This piece fills the gap between fuselage and left wing and holds what the wing plugs into. Use the wing's axes: x from the aircraft's middle, y aft from the nose, z up from the chord plane.

The wing starts at x 168 with a section 13% thick, from y 457 to 851. The fuselage's curved side is 93 to 119 from the middle. A separate fillet takes over at y 800. The underside must be flat and level, 2.8 under the level of the wing's trailing edge, because the mirrored piece on the right sits over a hatch. The wing is set 2° nose up, so in its axes the underside drops toward the nose, to z -12.9 at y 562.

Two sleeves end here: 32 across at y 589.3, z 14.9, and 18 across at y 719.4, z 13.9. A wing tongue, 16 × 4, enters at y 562, z 24. An upright 6 mm pin with 30 of grip, its head seated at z 43, locks it at x 144 against 175 N outward. A floating socket sits at y 655, z 15, its plate 9 behind the wing's face, with screws 23 to each side. Rain will follow the pin. 150 a year.

A skin that blends two curved bodies and carries collars, a pocket and a socket seat would need several moulded pieces. At 150 a year I sinter it in PA12 as one, and paint it.

The outside starts as the wing's section and swells toward the fuselage. Walls are 1 mm, with a 1.2 mm wall against the wing. Collars 10 mm deep hold the sleeves with 0.3 for adhesive.

The tongue's pocket has 0.5 of play above, below and on each side, since the sleeves guide the wing and the pin only keeps it from sliding off. The pin's bore is drilled to 6.1 after printing, because a sintered hole isn't true enough. The pin bears on 16.5 mm of nylon above the tongue and on 8.2 below. The lower side takes some 110 N of the 175, or about 2.2 MPa.

Under the pin the bore opens to 9 mm and runs out through the floor, so rain leaves there. The opening behind the socket's plate leaves the insert room to float.

The part in CadQuery (millimetres):

```python
"""Left root fairing, in the wing's axes. At the foot of the program, end = -1 keeps the fairing; end = 1 would keep the fillet behind it."""

import math
import cadquery as cq

GLUE = 0.1  # bond line
SEAT = 0.3
PRINT_WALL = 0.9
BULKHEAD = 1.2
TAPPING_PILOT = 1.7
FUSELAGE = tuple((*row, 2.3) for row in (
    (-4, 6, 204, 216), (-2, 16, 200, 223), (4, 29, 194, 235), (16, 46, 187, 251), (56, 75, 169, 284), (126, 98, 151, 319),
    (226, 114, 136, 352), (356, 120, 127, 373), (516, 121, 121, 384), (696, 117, 123, 385), (876, 107, 140, 383),
    (1076, 88, 182, 379), (1276, 65, 230, 372), (1446, 47, 264, 362), (1616, 33, 285, 351), (1770, 25, 293, 343)))
HATCH_Z = (158, 282.5)
INNER = (457, 851, 0.13, 0.04)  # leading edge, trailing edge, thickness, camber
INNER_X0 = 168
INNER_SKIN = 0.5
EDGE = 0.3  # half the room between the skins at the trailing edge
WING_Z = 286
INCIDENCE = 2
ROOT_FLARE = ((80, 13), (110, 5), (140, 0.8), (INNER_X0, 0))  # x, and how far the root fairing swells there
ROOT_SEAM = 800  # the root fairing ends within the printer's room
ROOT_FLOOR_Z = HATCH_Z[1] + 0.7  # it is flat underneath, over the hatch
LOCK_X = 144
LOCK_Y = 562
LOCK_SEAT = 43
LOCK_BORE = 6.1
LOCK_GRIP = 30
LOCK_DRAIN = 9
MAIN, REAR = (590, 310, 32), (720, 304.5, 18)  # y, z, sleeve
TONGUE_Z, TONGUE_T, TONGUE_WIDTH = 24, 4, 16
PLUG_Y = 655
PLUG_Z = 15
PLUG_BODY = (28, 12)
PLUG_RECESS = 9
ROOT_SOCKET_SCREWS = 23
ROOT_SOCKET_FLOAT = 1


def block(xs, ys, zs):
    """A box between two values on each axis."""
    middle = tuple(sum(pair) / 2 for pair in (xs, ys, zs))
    return cq.Workplane("XY", origin=middle).box(*(abs(b - a) for a, b in (xs, ys, zs)))


def rod(start, end, d):
    """A cylinder from one point to another."""
    start, end = cq.Vector(*start), cq.Vector(*end)
    way = end - start
    return cq.Workplane(obj=cq.Solid.makeCylinder(d / 2, way.Length, start, way))


def span(middle, size):
    return middle - size / 2, middle + size / 2


def point(place, *xyz):
    return (place * cq.Location(xyz)).toTuple()[0]


def handed(part, side):
    """A left piece as it is, or its mirror image for the right side."""
    return part if side > 0 else part.mirror("YZ")


def faired(rows, count=1200):
    """Rows at fine, even steps on curves that pass through the given ones and never overshoot them."""
    steps = [math.hypot(b[0] - a[0], max(abs(v - u) for u, v in zip(a[1:4], b[1:4]))) for a, b in zip(rows, rows[1:])]
    rates = [[(v - u) / h for u, v in zip(a, b)] for a, b, h in zip(rows, rows[1:], steps)]
    slopes = [rates[0], *([2 * p * q / (p + q) if p * q > 0 else 0 for p, q in zip(a, b)] for a, b in zip(rates, rates[1:])), rates[-1]]
    fine = []
    for i in range(count):
        s, k = i * sum(steps) / (count - 1), 0
        while k < len(steps) - 1 and s > steps[k]:
            s, k = s - steps[k], k + 1
        t, h = s / steps[k], steps[k]
        fine.append(tuple((1 + 2 * t) * (1 - t) ** 2 * a + t * (1 - t) ** 2 * h * p + t * t * (3 - 2 * t) * b + t * t * (t - 1) * h * q
                          for a, b, p, q in zip(rows[k], rows[k + 1], slopes[k], slopes[k + 1])))
    return fine


def row_index(rows, at):
    return min(max(sum(row[0] < at for row in rows), 1), len(rows) - 1)


def row_at(rows, at):
    k = row_index(rows, at)
    a, b = rows[k - 1:k + 1]
    return tuple(u + (v - u) * (at - a[0]) / (b[0] - a[0]) for u, v in zip(a, b))


def stations(rows, start, end, count):
    """Places from start to end that lie evenly along the body's outline."""
    i, j = row_index(rows, start), row_index(rows, end)
    return [start, *(rows[round(i + (j - i) * (k / (count - 1)))][0] for k in range(1, count - 1)), end]


def oval(rows, y, wall=0):
    """Half width, middle height, half height and fullness of a body at y, a wall's thickness under its surface."""
    here, next_to = row_at(rows, y), row_at(rows, y + 0.5)
    half, low, high = (here[i] + sign * wall * math.hypot(1, 2 * (next_to[i] - here[i])) for i, sign in ((1, -1), (2, 1), (3, -1)))
    return half, (low + high) / 2, (high - low) / 2, here[4]


def oval_point(half, middle, height, n, turn):
    r = (abs(math.cos(turn)) ** n + abs(math.sin(turn)) ** n) ** (-1 / n)
    return half * r * math.cos(turn), middle + height * r * math.sin(turn)


def oval_points(half, middle, height, n, count=28):
    return [oval_point(half, middle, height, n, math.pi + 2 * math.pi * k / count) for k in range(count)]


def closed_spline(points):
    curve = cq.Edge.makeSpline([cq.Vector(*p) for p in points], periodic=True, parameters=list(range(len(points) + 1)))
    return cq.Wire.assembleEdges([curve])


def hull(rows, start, end, wall=0, count=8):
    """The body along y from start to end, or the room inside a wall."""
    rows = faired(rows)
    return cq.Solid.makeLoft([closed_spline([(x, y, z) for x, z in oval_points(*oval(rows, y, wall))]) for y in stations(rows, start, end, count)])


def foil_point(le, te, thick, camber, t, off=0):
    """y, z on a section: t runs from 1 at the upper trailing edge over 0 at the nose to -1; off is measured outward."""
    def bare(t):
        u, chord = t * t, te - le
        half = 5 * thick * chord * (0.2969 * abs(t) - 0.126 * u - 0.3516 * u ** 2 + 0.2843 * u ** 3 - 0.1036 * u ** 4) + EDGE * u  # NACA four-digit
        return le + u * chord, camber * chord * u * (1 - u) * (1 - 0.55 * u) / 0.187 + math.copysign(half, t)
    (y, z), (y0, z0), (y1, z1) = bare(t), bare(t - 1e-4), bare(t + 1e-4)
    run = math.hypot(y1 - y0, z1 - z0)
    return y - off * (z1 - z0) / run, z + off * (y1 - y0) / run


def foil(section, x, off=0, share=1):
    """The outline of a section (leading edge, trailing edge, thickness, camber) at x, up to a share of its chord."""
    points = [cq.Vector(x, *foil_point(*section, math.sqrt(share) * k / 12, off)) for k in range(12, -13, -1)]
    curve = cq.Edge.makeSpline(points, parameters=list(range(25)))
    if off > 0 and share == 1:
        back = cq.Edge.makeThreePointArc(points[-1], cq.Vector(x, section[1] + off, 0), points[0])
    else:
        back = cq.Edge.makeLine(points[-1], points[0])
    return cq.Wire.assembleEdges([curve, back])


def hollow_share(section, off):
    """How far back a section still has 1.5 of room inside its wall."""
    return next(k / 100 for k in range(99, 20, -1) if foil_point(*section, math.sqrt(k / 100), off)[1] - foil_point(*section, -math.sqrt(k / 100), off)[1] > 1.5)


def flared(section, flare, wall=0, short=0):
    off = INNER_SKIN - wall
    share = hollow_share(section, off) if wall else 1
    return cq.Workplane(obj=cq.Solid.makeLoft([foil(section, min(x, INNER_X0 - short), off + swell, share) for x, swell in flare]))


def left_root_fairing():
    face, shoulder = INNER_X0, LOCK_SEAT - LOCK_GRIP + 0.3
    le, te = INNER[:2]
    to_panel = cq.Location((0, te, 0), (1, 0, 0), INCIDENCE) * cq.Location((0, -te, -WING_Z))

    def above(z):
        """The room over a level of the fuselage."""
        return cq.Workplane(cq.Plane(to_panel * cq.Location((0, 0, z)))).box(400, 2000, 200, centered=(True, True, False))

    room = (
        flared(INNER, ((ROOT_FLARE[0][0] - 1, ROOT_FLARE[0][1]), *ROOT_FLARE[1:]), PRINT_WALL + 0.1, BULKHEAD)
        .intersect(above(ROOT_FLOOR_Z + PRINT_WALL + 0.1))
        .cut(block((0, face), span(ROOT_SEAM, 2 * BULKHEAD + GLUE), (-60, 60)))  # a wall on each side of the seam
        .cut(rod((LOCK_X, LOCK_Y, -60), (LOCK_X, LOCK_Y, TONGUE_Z), LOCK_DRAIN + 3))
    )
    fairing = (
        flared(INNER, ROOT_FLARE)
        .intersect(above(ROOT_FLOOR_Z))
        .cut(room)
        .cut(cq.Workplane(obj=hull(FUSELAGE, le - 60, te + 60, -GLUE, 17).moved(to_panel)))
        .union(rod((LOCK_X, LOCK_Y, TONGUE_Z), (LOCK_X, LOCK_Y, LOCK_SEAT), 13))
        .union(block((LOCK_X - 11, face - 1), span(LOCK_Y, TONGUE_WIDTH + 5), (shoulder, TONGUE_Z + 7)))
        .cut(block((LOCK_X - 9, face), span(LOCK_Y, TONGUE_WIDTH + 1), span(TONGUE_Z, TONGUE_T + 1)))
        .cut(rod((LOCK_X, LOCK_Y, 5), (LOCK_X, LOCK_Y, LOCK_SEAT), LOCK_BORE))  # drilled to size
        .cut(rod((LOCK_X, LOCK_Y, -60), (LOCK_X, LOCK_Y, shoulder), LOCK_DRAIN))  # rain that follows the pin runs out below
    )
    for tube_y, tube_z, sleeve in (MAIN, REAR):
        _, y, z = point(to_panel, 0, tube_y, tube_z)
        fairing = fairing.union(rod((face - 10, y, z), (face - 1, y, z), sleeve + 3.5))
        fairing = fairing.cut(rod((face - 11, y, z), (face, y, z), sleeve + SEAT))

    # seat of the root socket
    fairing = fairing.union(cq.Workplane("YZ", origin=(face - 1, PLUG_Y, PLUG_Z)).slot2D(60, 29).extrude(-PLUG_RECESS - 4))
    for size, depth in (((56, 25), PLUG_RECESS), ([size + 8.4 + 2 * ROOT_SOCKET_FLOAT for size in PLUG_BODY], 20)):
        fairing = fairing.cut(cq.Workplane("YZ", origin=(face, PLUG_Y, PLUG_Z)).slot2D(*size).extrude(-depth))
    for y in span(PLUG_Y, 2 * ROOT_SOCKET_SCREWS):
        fairing = fairing.cut(rod((face - 20, y, PLUG_Z), (face, y, PLUG_Z), TAPPING_PILOT))
    return fairing


side = 1
end = -1

fairing = left_root_fairing().intersect(
    block((0, INNER_X0 + 1), (ROOT_SEAM + end * GLUE / 2, ROOT_SEAM + end * 400), (-60, 80))
)

result = handed(fairing, side)
```
